Two wheels on one axle sit in a turret that swivels under a cleaning robot. This is the turret's lower half, which closes it toward the floor.

Datum: swivel axis and floor; the axle lies along x at z = 18.5.

1. The upper half is a disc of 67.6 diameter whose flat underside is at z = 18.5. It holds the upper halves of the axle's bearings.
2. Two 2.2 mm tapping screws come down through it at (0, ±24), where its underside has recesses 5.0 wide and 1 deep.
3. Axle: 3 mm, 56 long, with a 4.2 mm collar from x = 11.05 to 13.25.
4. A gear of 27 diameter is pressed on the axle and turns with it, within x = ±11.05. Keep dust off it.
5. Wheels: 38 diameter with their tyres stretched on, 11 wide, at x = ±19. As moulded the tyres measure 37, and the axle's height is half of that.
6. The well round the turret is 69 wide. Stay 2 mm off the floor.
7. The wheels push along the floor with up to 4.3 N. The turret may be lifted by its upper half.
8. 100,000 a year.

Splitting the turret at the axle's height lets axle, gear and wheels drop in as one set. The cap is an ABS moulding whose wheel slots and half bearings all open along the mould's pull, so it needs no slides.

The bowl is 67.6 mm wide, with 0.7 mm of play in the well. Its flat bottom is at z = 7.5, but the gear reaches down to z = 5. A hump of 16 mm radius therefore wraps the gear and ends 2.5 mm above the floor. Inside it the gear has 0.8 mm of room.

The wheel slots are 12 × 40 mm at axle height, 0.5 mm clear of each side of a wheel. Between gear room and slots stand 1.9 mm walls. With the cheeks outside the wheels they form four half bearings: 3.2 mm for the axle and 4.4 mm for its collar.

The two screw bosses rise 1 mm into the upper half's recesses, which place the halves before the screws go in. Clamped by the screws, the halves hold the wheels' push by friction.

The model, in CadQuery:

```python
"""Turret cap."""

from math import radians, tan
import cadquery as cq

INNER_WALL = 2
RIB_DRAFT = 0.6
RUN = 0.2
GRIP = 0.1
LEAD_IN = 0.3
SCREW_PILOT = 1.7
SCREW_BOSS = 4.6
TURRET_D = 67.6
TURRET_FLAT_D = 41
TURRET_Z = 7.5
TURRET_RIM_Z = 13.5
HUMP_R = 16
WHEEL_D = 37
WHEEL_W = 11
WHEEL_X = 19
AXLE_Z = WHEEL_D / 2
WHEEL_SLOT_W, WHEEL_SLOT_L = 12, 40
SHAFT_D = 3
AXLE_L = 56
DRUM_W = 22.2
DRUM_R = 14.3
AXLE_COLLAR_D = 4.2
TURRET_SCREWS = [(0, 24), (0, -24)]


def drafted(length, width, z0, z1, points=((0, 0),)):
    """The outline at height z0, drawn to z1 and narrowing on its way."""
    return (
        cq.Workplane("XY", origin=(0, 0, z0))
        .pushPoints(points)
        .rect(length, width)
        .extrude(z1 - z0, taper=RIB_DRAFT)
    )


def turned(points):
    """A profile of radii and heights, revolved about z."""
    return cq.Workplane("XZ").polyline(points).close().revolve(360, (0, 0, 0), (0, 1, 0))


def boss(d, z0, z1):
    """A screw boss, d across at its top z1."""
    return turned([(0, z0), (d / 2 + (z1 - z0) * tan(radians(RIB_DRAFT)), z0), (d / 2, z1), (0, z1)])


def bore(d, z0, depth):
    """A cored hole down from its mouth at z0, with a lead-in."""
    return turned([
        (0, z0),
        (d / 2 + LEAD_IN, z0),
        (d / 2, z0 - LEAD_IN),
        (d / 2 - depth * tan(radians(RIB_DRAFT)), z0 - depth),
        (0, z0 - depth),
    ])


def barrel(radius, length, z, x=0):
    """A drum that lies along x at height z."""
    return cq.Workplane("YZ", origin=(x - length / 2, 0, z)).circle(radius).extrude(length)


r, flat, top = TURRET_D / 2, TURRET_FLAT_D / 2, TURRET_Z + INNER_WALL
cap = turned([
    (0, TURRET_Z),
    (flat, TURRET_Z),
    (r - 0.1, TURRET_RIM_Z),
    (r, AXLE_Z),
    (r - 1.7, AXLE_Z),
    (r - 1.8, TURRET_RIM_Z + 1.4),
    (flat - 0.4, top),
    (0, top),
])

# Hump round the gear
hump = barrel(HUMP_R, 2 * WHEEL_X, AXLE_Z).intersect(
    cq.Workplane("XY").box(2 * WHEEL_X, 2 * HUMP_R, TURRET_Z, centered=(True, True, False))
)
drum = barrel(DRUM_R, 2 * WHEEL_X, AXLE_Z).intersect(drafted(DRUM_W, 2 * HUMP_R, AXLE_Z, 0))
cap = (
    cap.union(hump)
    .union(drafted(2 * WHEEL_X, 2 * HUMP_R, TURRET_Z + 1, AXLE_Z))
    .cut(drum)
)

# Cheeks that carry the axle's ends, and screw bosses
cheek_x = WHEEL_X + WHEEL_SLOT_W / 2 + 1
cap = cap.union(drafted(4, 10, TURRET_RIM_Z - 2, AXLE_Z, [(-cheek_x, 0), (cheek_x, 0)]))
for x, y in TURRET_SCREWS:
    cap = cap.union(boss(SCREW_BOSS, top + 0.8, AXLE_Z + 1).translate((x, y, 0)))
    cap = cap.cut(bore(SCREW_PILOT + GRIP, AXLE_Z + 1, 7).translate((x, y, 0)))

# Wheel slots, at their nominal size at the axle's height
spread = 2 * AXLE_Z * tan(radians(RIB_DRAFT))
cap = cap.cut(
    drafted(WHEEL_SLOT_W + spread, WHEEL_SLOT_L + spread, 0, AXLE_Z, [(-WHEEL_X, 0), (WHEEL_X, 0)])
)

# Half of each bearing lies in the cap and half in the turret's upper half;
# the one between the gear and the wheel at +x takes the axle's collar.
cap = cap.cut(barrel((SHAFT_D + RUN) / 2, AXLE_L + 1, AXLE_Z))
cap = cap.cut(barrel((AXLE_COLLAR_D + RUN) / 2, WHEEL_W, AXLE_Z, x=WHEEL_X - WHEEL_SLOT_W / 2))

result = cap
```
